The hollow base of a robot arm is open underneath, where it stands on a steel column. This part closes that opening and carries the board on which the supply cable ends.

Measured from the base's vertical axis:
- Seat: a recess of Ø225, 6 mm deep, round an opening of Ø206. Four M3 threads on Ø215, at 45° to the axes.
- Nothing may stand below the recess, since the column's plate lies against it. M3 cap screw heads are 3 mm high.
- Board: on four M3 posts at (±28, 12) and (±28, −36), with nuts 2.4 mm high beneath.
- The board leads electrical noise to the base through its posts and this part, so the contact must conduct.
- Sealed against splashes, indoors.
- 400 a year.

A flat disc does all of this. I laser-cut it from 1.9 mm aluminium 5052-H32 and deburr it. Its clear anodising would insulate the path from board to base, so the metal is masked and stays bare at the posts and along the edge. Indoors, behind a sealed seat, the alloy stands that.

Thickness is limited by the recess. With a 3 mm screw head under the sheet the stack is 4.9 mm of the 6 available. Sheet thicker than 3 mm would push the heads against the column.

The disc is Ø224, which leaves 0.5 mm all round in the recess and covers a 9 mm wide ledge for sealant. Eight holes of 3.4 mm take the four cover screws and the four board posts. Nothing is bent or tapped: the posts are held by nuts, because 1.9 mm would give an M3 thread fewer than four turns.

CAD program (CadQuery, mm):

```python
"""Base cover."""

import cadquery as cq

CLEARANCE = {3: 3.4, 4: 4.5, 5: 5.5, 6: 6.6, 8: 9, 12: 13.5}
COVER_D = 224
COVER_T = 1.9
COVER_PCD = 215
INLET_HOLES = (56, 48)
INLET_Y = -12


def inlet_posts():
    return [(x * INLET_HOLES[0] / 2, INLET_Y + y * INLET_HOLES[1] / 2) for x in (-1, 1) for y in (-1, 1)]


result = (
    cq.Workplane("XY")
    .circle(COVER_D / 2)
    .polarArray(COVER_PCD / 2, 45, 360, 4)
    .circle(CLEARANCE[3] / 2)
    .pushPoints(inlet_posts())
    .circle(CLEARANCE[3] / 2)
    .extrude(COVER_T)
)
```
